Required: 300 ribs a year to hold the skins of a drone's outer wing to shape just outboard of the elevon servo, 565 mm from the centreline. Use x aft of the nose and z above the panel's chord plane, in mm.

The spar web, 2 thick and swept 21°, crosses at x 508 and is slotted from its lower edge up to z 2. A 2 mm hinge web, swept 11°, crosses at x 701.5; the rib ends there. Under each skin run a carbon cap, 8 x 1, at x 508, and 2 x 2 stringers at x 562, 609 and 653. The two upper stringers nearest the spar start at this rib. Skins are 0.6 thick, their inner face to the lines data, with a glass tape inside the leading edge, 20 wide, 10 on each skin.

The spar takes the wing's 65 N at 4 g. This rib only passes air load from skin to spar, and the same plate should serve both wings.

Air load on one bay of skin is small, so the rib is 2 mm plywood. Its job is accuracy: the outline stands 0.15 mm inside the skins for glue, and laser cutting holds that without a tool.

A slot from the upper edge down to z 2 meets the web's slot from below, and the rib pushes up onto the web. Because the web crosses at 21°, a 2 mm web needs a slot about 3.1 mm wide, play included.

Eight notches take the two caps and six stringers, so the strips lie under the skin without a step. Three round holes between the webs, about 45% of the local depth, take out weight where the stress is low. The nose ends 12 mm behind the leading edge to leave the tape free. Turned over, the plate fits the other wing.

The part in build123d (millimetres):

```python
"""Inner rib, drawn flat: x runs aft of the nose, y is the height above the chord plane (the brief's z), and z = 0 is the middle of the plate."""

import functools
import math
from bisect import bisect
from build123d import *

BOND = 0.15
RIB_NOSE = 12
THICK, THIN, SLOT_PLAY = 4, 2, 0.2
POD = [(0, 84, 80, 84, 2), (85, 84, 80, 84, 2), (200, 84, 82, 85, 2.3), (350, 84, 84, 80, 2.5), (500, 84, 78, 70, 2.5),
       (620, 80, 65, 60, 2.5), (720, 71, 52, 51, 2.4), (810, 55, 45, 45, 2.1), (890, 40, 40, 40, 2), (980, 23, 34, 34, 2)]
NOSE_R, POD_END, TAIL_R, BLEND = 84, 890, 50, 16
LEAD = [(0, 68), (80, 112), (120, 164), (160, 211), (240, 272), (300, 303), (350, 322), (480, 359), (620, 404), (760, 462), (880, 532), (1070, 680)]
TRAIL_X, TRAIL_FILLET, TRAIL_FILLET_Y, TRAIL_SWEEP = 732, 62, 125, 11
JOINT_Y = 350
DIHEDRAL = 4
TIP_Y = 1070  # where the outer wing ends, from the centreline
FULL_NOSE, FULL_TAIL, CAMBER, REFLEX = 0.155, 0.04, 0.12, 0.8  # a reflexed section, 11% thick
WEB_X0, WEB_X1, WEB_LAP_Z, CAP, STRIP_GLUE = 426, 702, 2, (8, 1), 0.04
STRINGER, STRINGER_SHARES, HOLE_SHARES = (2, 2), (0.28, 0.52, 0.75), (0.15, 0.4, 0.63)  # of the way from the main web to the hinge web
JOINER_RIB_Y, INNER_RIB_Y, OUTER_RIB_Y, END_RIB_Y, TIP_RIB_Y = 448, 565, 840, 965, TIP_Y - 0.1 - THICK / 2
ELEVON_Y = 678
ELEVON_AFT = 58
HINGE_WEB = -13
CUT = Mode.SUBTRACT


def tan(degrees):
    return math.tan(math.radians(degrees))


def cos(degrees):
    return math.cos(math.radians(degrees))


def steps(first, last, count):
    return [first + (last - first) * k / count for k in range(count + 1)]


def crowded(first, last, count):
    """Steps that crowd towards both ends."""
    return [first + (last - first) * (1 - cos(a)) / 2 for a in steps(0, 180, count)]


def corners(across, along):
    return [(i * across / 2, k * along / 2) for i in (-1, 1) for k in (-1, 1)]


def fair(rows, column=1):
    """A batten through one column of a table of offsets."""
    xs, vs = [r[0] for r in rows], [r[column] for r in rows]
    h, m = [b - a for a, b in zip(xs, xs[1:])], [0.0] * len(rows)
    for _ in range(40):
        for i in range(1, len(h)):
            m[i] = (6 * ((vs[i + 1] - vs[i]) / h[i] - (vs[i] - vs[i - 1]) / h[i - 1]) - h[i - 1] * m[i - 1] - h[i] * m[i + 1]) / (2 * (h[i - 1] + h[i]))

    @functools.cache
    def batten(x):
        i = min(max(bisect(xs, x) - 1, 0), len(h) - 1)
        b = (x - xs[i]) / h[i]
        a = 1 - b
        return a * vs[i] + b * vs[i + 1] + ((a**3 - a) * m[i] + (b**3 - b) * m[i + 1]) * h[i] ** 2 / 6

    return batten


def ramp(value, radius):
    """max(value, 0) with its corner rounded."""
    return radius * math.log1p(math.exp(value / radius)) if value < 30 * radius else value


lead = fair([(-y, x) for y, x in LEAD[:0:-1]] + LEAD)
pod_width, pod_height, pod_depth, pod_fullness = (fair(POD, k) for k in (1, 2, 3, 4))


def trail(y):
    return TRAIL_X + TRAIL_FILLET * math.exp(-((y / TRAIL_FILLET_Y) ** 2)) + ramp(abs(y) - JOINT_Y, 15) * tan(TRAIL_SWEEP)


def aerofoil(x, front, back):
    """The camber line's height and the square of half the thickness."""
    u = min(max((x - front) / (back - front), 0), 1)
    return CAMBER * (back - front) * u * (1 - u) * (REFLEX - u), (x - front) * (back - x) * (FULL_NOSE + (FULL_TAIL - FULL_NOSE) * u) ** 2


def off(x, y, z):
    """About how far a point lies outside the lines: the wing and the pod, filleted into each other."""
    front, back = lead(y), trail(y)
    camber, square = aerofoil(x, front, back)
    core = ramp(square, 40)
    wing = math.sqrt((z - camber) ** 2 + core - square + max(front - x, x - back, 0) ** 2) - math.sqrt(core)
    wide, high, n = pod_width(x), (pod_height if z > 0 else pod_depth)(x), pod_fullness(x)
    ends = max(1 - x / NOSE_R, 0) + max(x - POD_END - 10, 0) / TAIL_R
    pod = (math.hypot(ends, (abs(y / wide) ** n + abs(z / high) ** n) ** (1 / n)) - 1) * wide
    return wing - ramp(wing - pod, BLEND)


def crossing(distance, inside, outside):
    for _ in range(22):
        middle = (inside + outside) / 2
        inside, outside = (middle, outside) if distance(middle) < 0 else (inside, middle)
    return (inside + outside) / 2


def seen_from(place):
    """off() in the coordinates of a place."""
    plane = Plane(place)
    rows = list(zip(plane.origin, plane.x_dir, plane.y_dir, plane.z_dir))
    return lambda u, v, w: off(*(o + u * a + v * b + w * c for o, a, b, c in rows))


def band(outer, inner):
    return Wire([outer, Edge.make_line(outer @ 1, inner @ 1), inner, Edge.make_line(inner @ 0, outer @ 0)])


def upright(x, y, heading):
    """A plate on edge: its x runs along the heading, its y points up."""
    return Pos(x, y, 0) * Rot(0, 0, heading) * Rot(90, 0, 0)


PANEL = Pos(0, JOINT_Y, 0) * Rot(DIHEDRAL, 0, 0) * Pos(0, -JOINT_Y, 0)
HINGE_X = TRAIL_X + (ELEVON_Y - JOINT_Y) * tan(TRAIL_SWEEP) - ELEVON_AFT / cos(TRAIL_SWEEP)
HINGE = Pos(HINGE_X, ELEVON_Y, 0) * Rot(0, 0, -TRAIL_SWEEP)  # in the panel: y along the elevon's axis
WEB_Y0, WEB_Y1 = JOINT_Y + THICK / 2, TIP_RIB_Y
WEB_SWEEP = math.degrees(math.atan2(WEB_X1 - WEB_X0, WEB_Y1 - WEB_Y0))
WEB = upright(WEB_X0, WEB_Y0, 90 - WEB_SWEEP)
REAR_WEB = HINGE * upright(HINGE_WEB, 0, 90)
ROOT_RIB = upright(0, JOINT_Y + 0.05 + THICK / 2, 0)


def slots(centres, wide, high):
    """Slots that take a tab or a part of that size."""
    with Locations(*centres):
        Rectangle(wide + SLOT_PLAY, high + SLOT_PLAY, mode=CUT)


def laps(us, thick, z, side):
    """Half-lap slots from the upper or lower edge to the height z."""
    slots([(u, z + side * 100) for u in us], thick, 200)


def holes(centres, d):
    with Locations(*centres):
        Circle(d / 2, mode=CUT)


def headroom(place, wide, u, side):
    """How far a plate can reach up or down under the skin and its glue."""
    lines = seen_from(place)
    return min(side * crossing(lambda v: lines(u + du, v, w), 0, side * 120) for du in (-BOND, BOND) for w in (-wide / 2 - BOND / 2, wide / 2 + BOND / 2)) - BOND


def rib_edge(place, wide, us, side, inset=0.0):
    """The edge of a plate that stands under the skin."""
    return Edge.make_spline([(u, side * (headroom(place, wide, u, side) - inset)) for u in us])


def rib_outline(place, wide, us, inset=0.0):
    return Face(band(rib_edge(place, wide, us, -1, inset), rib_edge(place, wide, us, 1, inset)))


def meeting(place, other):
    """How far along one plate the other crosses it, and how wide its slot must be for each thickness."""
    a, b = Plane(place), Plane(other)
    square = abs(a.x_dir.dot(b.z_dir))
    return (b.origin - a.origin).dot(b.z_dir) / a.x_dir.dot(b.z_dir), lambda own, thick: (thick + own * math.sqrt(max(1 - square**2, 0))) / square


ROOT = PANEL.inverse() * ROOT_RIB
JOINER_RIB, INNER_RIB, OUTER_RIB, END_RIB, TIP_RIB = (upright(0, y, 0) for y in (JOINER_RIB_Y, INNER_RIB_Y, OUTER_RIB_Y, END_RIB_Y, TIP_RIB_Y))


def between_webs(place, share):
    front, back = (meeting(place, web)[0] for web in (WEB, REAR_WEB))
    return front + (back - front) * share


def stringer_line(share):
    first, last = (between_webs(upright(0, y, 0), share) for y in (WEB_Y0, WEB_Y1))
    return upright(first, WEB_Y0, math.degrees(math.atan2(WEB_Y1 - WEB_Y0, last - first)))


UPPER_CAP, LOWER_CAP = ((WEB, CAP, side, ROOT) for side in (1, -1))
UPPER_STRINGERS = [(stringer_line(share), STRINGER, 1, rib) for share, rib in zip(STRINGER_SHARES, (INNER_RIB, INNER_RIB, ROOT))]
LOWER_STRINGERS = [(stringer_line(share), STRINGER, -1, ROOT) for share in STRINGER_SHARES]


def strip_ends(line, size, side, first):
    """They lie in the middle of a rib."""
    return meeting(line * Pos(0, side * headroom(line, size[0], meeting(line, first)[0], side), 0), first)[0], meeting(line, TIP_RIB)[0]


def strip_notches(place, thick):
    for line, size, side, first in (UPPER_CAP, LOWER_CAP, *UPPER_STRINGERS, *LOWER_STRINGERS):
        (along, slot), (start, end) = meeting(line, place), strip_ends(line, size, side, first)
        if along > start - THICK:
            under_side = lambda u: side * (headroom(line, size[0], u, side) - size[1] - STRIP_GLUE)
            edges = [(min(max(meeting(line * Pos(0, under_side(along), w), place * Pos(0, 0, face))[0], start), end), w) for w, face in corners(size[0], thick)]
            floor = side * (min(side * (place.inverse() * line * Pos(u, under_side(u), w)).position.Y for u, w in edges) + SLOT_PLAY / 4)
            laps([meeting(place * Pos(0, floor, 0), line)[0]], slot(thick, size[0]), floor, side)


def panel_rib(place, thick, end=None):
    """A rib from the leading edge to the hinge web; a thin one is lapped with the main web."""
    lines, (web, web_slot), (rear, rear_slot) = seen_from(place), meeting(place, WEB), meeting(place, REAR_WEB)
    nose = crossing(lambda u: lines(u, 0, 0), web, web - 200) + RIB_NOSE
    with BuildSketch() as rib:
        add(rib_outline(place, thick, crowded(nose, end or rear - rear_slot(thick, THIN) / 2 - 0.05, 20)))
        strip_notches(place, thick)
        if thick == THIN:
            laps([web], web_slot(thick, THIN), WEB_LAP_Z, 1)
        for u in (between_webs(place, share) for share in HOLE_SHARES):
            top, bottom = (headroom(place, thick, u, side) for side in (1, -1))
            holes([(u, (top - bottom) / 2)], round(0.45 * (top + bottom)))
    return rib.sketch


sketch = panel_rib(INNER_RIB, THIN)
thick = THIN

with BuildPart() as part:
    extrude(sketch, thick / 2, both=True)

result = part.part
```
